- Rear half of a fan clutch's oil chamber; it turns with the fan and sheds heat.
- Datum: axis z, z 0 at the joint with the front cover.
- Rotor: rear face at z -9.5 with ridges at radii 70, 74 and 78 mm, each 6 mm high, 1.2 mm wide at the tip, with 3 degrees of draft. Oil sheared round them drives the housing. Tolerances and tilt use up to 0.45 mm sideways and 0.55 mm axially.
- Spinning reservoir: to radius 65.6 mm and z 11.
- Steel bearing insert: 65 mm across, z 4 to 23, with ring grooves 2 mm wide and 1 mm deep at z 14 and 18.
- Cover: 167 mm bore, seal outside it, six M4 threads on a 184 mm circle.
- A steel ring sits at z 23, on the insert.
- About 40 N m (half of the clutch's 80 N m; the cover takes the other half), 300 N of fan thrust passing from cover to insert, 2 bar, oil to 150 °C, salt outside.
- 50,000 a year.

Heat, mass and ridged faces all point to aluminium: A380, pressure die cast round the steel insert. As it cools it shrinks onto the insert and into its grooves, with a 3 mm cuff.

A spigot of 166.9 mm enters the cover and centres the two halves. Its end face carries three grooves, cast to size, that clear the rotor's ridges by 0.5 mm at the flanks and 0.7 mm at the tips. Four slots, 4 mm wide, lead oil across them.

The inside follows the reservoir. Outside, a trough behind the grooves keeps the wall there at 3.3 mm instead of a thick block.

Seventy-two fins shed the slip heat. They are 1.4 mm thick at the crest and drafted 2 degrees. Six ears, 7 mm high, have 4.8 mm holes for the M4 screws. Three pads on the rim give the lathe's jaws a hold while the spigot, joint face and groove tips are turned.

The part in build123d (millimetres):

```python
"""Housing."""

from math import radians, tan
from build123d import *

body_r, rim_r, spigot_r, trough_r, dome_r, flat_r = 93.35, 90.5, 83.5, 80.5, 70.5, 52
face_z, hub_z, cuff_z, land_z, trough_z, wall, draft = 19, 22, 12, 5, 0.5, 3, 2
fin_count, fin_t, fin_root_r, fin_z, fin_end_z, fin_end_r = 72, 1.4, 0.8, 21.5, 17, 91.5
long_fin_r, short_fin_r, stub_fin_r, pad_fin_r = 54.5, 60, 69, 75
pad_r, pad_span, pad_z, pad_angles = 88, 11.5, 15, (30, 150, 270)
mark_count, mark_r, mark_d, mark_depth = 8, 47, 8.4, 0.5
screw_count = 6
screw_r = 92
screw_hole = 4.8
ear_r = 7.4
ear_h = 7
stud_r = 103.5
lug_angles = (45, 135, 225, 315)
spigot_play = 0.05
insert_r = 32.5
anchor_zs = (14, 18)
anchor_w = 2
anchor_depth = 1
hub_r = insert_r + wall
ridges, ridge_w, ridge_h, ridge_draft, side_gap, tip_gap = (70, 74, 78), 1.2, 6, 3, 0.5, 0.7
chamber_r = 67.4
feed_r = 64
feed_w = 4
feed_count = 4
rotor_top = -9.5
rear_tips = rotor_top + tip_gap
screw_places = PolarLocations(screw_r, screw_count).locations
on_floor = (Align.CENTER, Align.CENTER, Align.MIN)


def outline(corners, plane=Plane.XY):
    """A face from its corners, (x, y) or (x, y, radius)."""
    with BuildSketch(plane) as face:
        Polygon(*[c[:2] for c in corners], align=None)
        for x, y, radius in (c for c in corners if len(c) == 3):
            fillet(face.vertices().sort_by_distance((x, y, 0))[0], radius)
    return face.sketch


def turned(corners, mode=Mode.ADD):
    """Revolves a section of (r, z) corners about z."""
    return revolve(outline(corners, Plane.XZ), Axis.Z, mode=mode)


def mirrored(half):
    """Corners on one side of x, completed by their mirror image."""
    return [(c[0], -c[1], *c[2:]) for c in half] + half[::-1]


def fin(side):
    """A drafted fin with rounded edges, from its side view; the first and last corners lie on its root."""
    root, crest = side[0][1], side[1][1]
    half = fin_t / 2 + abs(crest - root) * tan(radians(draft))
    over = crest + (crest - root) / 100
    with BuildPart() as blade:
        extrude(outline(side, Plane.XZ), 2 * half, both=True)
        extrude(outline([(-half, root), (half, root), (fin_t / 2, over), (-fin_t / 2, over)], Plane.YZ), stud_r, mode=Mode.INTERSECT)
        flanks = blade.faces().sort_by(SortBy.AREA)[-2:]
        fillet([e for e in flanks.edges() if abs(e.center().Z - root) > 0.1], 0.5)
    return blade.part


def finned(section, sides):
    """Revolves a section with a ring of fins on it, each blended into its own sector."""
    pitch, sectors = 360 / len(sides), {}
    for side in set(sides):
        with BuildPart() as sector:
            revolve(outline(section, Plane.XZ).rotate(Axis.Z, -pitch / 2), Axis.Z, pitch)
            add(fin(side))
            fillet([e for e in sector.edges(Select.NEW) if abs(e.center().Z - side[0][1]) > 0.05], fin_root_r)
        sectors[side] = sector.solid()
    first, *others = (Rot(0, 0, k * pitch) * sectors[side] for k, side in enumerate(sides))
    return first.fuse(*others, glue=True)


def rear_fin(r0, r1, root):
    fall = (fin_z - fin_end_z) / (fin_end_r - long_fin_r)
    return (r0 - 1, root), (r0, fin_z - fall * (r0 - long_fin_r), 3), (r1 - 0.7, fin_end_z + fall * (fin_end_r - r1), 3), (r1, root)


def fin_span(angle):
    """Fins are long and short in turn, and give way at the pads, the ears and the angles of the front cover's four fan lugs."""
    if angle in lug_angles:
        return stub_fin_r, fin_end_r
    if any(0 < abs(angle - a) < pad_span / 2 for a in pad_angles):
        return pad_fin_r, fin_end_r
    if angle % (360 / screw_count) == 0:
        return short_fin_r, spigot_r + 1
    return long_fin_r if angle % (720 / fin_count) or angle in pad_angles else short_fin_r, fin_end_r


def ridge(r, root, way, gap=0, h=ridge_h):
    """The section of a drafted ridge, or with a gap of its groove: from its root over its tip and back."""
    foot = ridge_w / 2 + gap + ridge_h * tan(radians(ridge_draft))
    top = foot - h * tan(radians(ridge_draft))
    at_root, at_tip = ((), (0.5,)) if gap else ((0.5,), ())
    return [(r - foot, root, *at_root), (r - top, root + way * h, *at_tip), (r + top, root + way * h, *at_tip), (r + foot, root, *at_root)]


def grooves(tips, way, stock=0):
    """A casting's grooved face from inside outward, with any stock on its tips."""
    return [c for r in ridges for c in ridge(r, tips - way * stock, way, side_gap + (stock - tip_gap) * tan(radians(ridge_draft)), ridge_h + stock)]


def feed_slots(tips, way):
    """Radial slots that lead the oil across a casting's ridges, into the outermost groove."""
    with BuildSketch(Plane.XY.offset(tips - way)) as slots:
        with PolarLocations((feed_r + ridges[-1] + 0.8) / 2, feed_count, 15):
            SlotOverall(ridges[-1] + 0.8 - feed_r, feed_w)
    return extrude(slots.sketch, ridge_h + 1.3, dir=(0, 0, way), taper=ridge_draft, mode=Mode.PRIVATE)


anchors = [c for z in anchor_zs for c in ((insert_r, z), (insert_r - anchor_depth, z), (insert_r - anchor_depth, z + anchor_w), (insert_r, z + anchor_w))]
stock = 0

spigot, tips = spigot_r - spigot_play, rear_tips - stock
with BuildPart() as housing:
    # Chucking pads and screw ears
    with BuildSketch(Plane.XY.offset(-stock)) as pads:
        for a in pad_angles:
            Polygon((0, 0), *[Vector(stud_r, 0).rotate(Axis.Z, a + s * pad_span / 2) for s in (-1, 1)], align=None)
        Circle(body_r, mode=Mode.INTERSECT)
        Circle(pad_r, mode=Mode.SUBTRACT)
        fillet(pads.vertices(), 1)
    extrude(amount=pad_z + stock, taper=draft)
    with BuildSketch(Plane.XY.offset(-stock)):
        with PolarLocations(0, screw_count):
            add(outline(mirrored([(spigot_r - 0.3, ear_r), (screw_r, ear_r)])))
        with Locations(screw_places):
            Circle(ear_r)
    extrude(amount=ear_h + stock, taper=draft)

    # Dome, trough and rim, with the fins
    add(finned([(0, tips), (0, hub_z), (hub_r - 0.2, hub_z, 1), (hub_r, face_z, 1), (flat_r, face_z, 10), (dome_r - 0.3, face_z - 5.5, 2.5),
                (dome_r + 0.3, trough_z, 1.5), (trough_r - 0.2, trough_z, 1.5), (trough_r + 0.2, land_z, 1), (rim_r - 0.2, land_z, 1),
                (rim_r, -stock), (spigot + 1.5 * stock, -stock), (spigot + stock, rear_tips + 1), (spigot + stock - 0.5, tips)],
               [rear_fin(*fin_span(a), -stock) for a in range(0, 360, 360 // fin_count)]))

    with BuildPart(mode=Mode.SUBTRACT):
        # Oil room, the insert's cuff and the grooves
        turned([(0, tips - 1), (spigot, tips - 1), (ridges[-1] + 3, tips), *grooves(rear_tips, 1, stock)[::-1], (chamber_r, tips), (chamber_r - 0.8, face_z - 7.6, 1.5),
                (flat_r - 0.5, face_z - wall, 7), (hub_r + 0.3, face_z - wall, 1.5), (hub_r, cuff_z, 1), (insert_r, cuff_z), *anchors, (insert_r, hub_z), (0, hub_z)])
        add(feed_slots(rear_tips, 1))

        # Screw holes and ejector marks
        with Locations((0, 0, -stock)), Locations(screw_places):
            Cone(screw_hole / 2 + 0.3, screw_hole / 2, ear_h + stock, align=on_floor)
        with Locations((0, 0, face_z)), PolarLocations(mark_r, mark_count):
            Cone(mark_d / 2 - mark_depth, mark_d / 2 + mark_depth, 2 * mark_depth)

result = housing.part
```
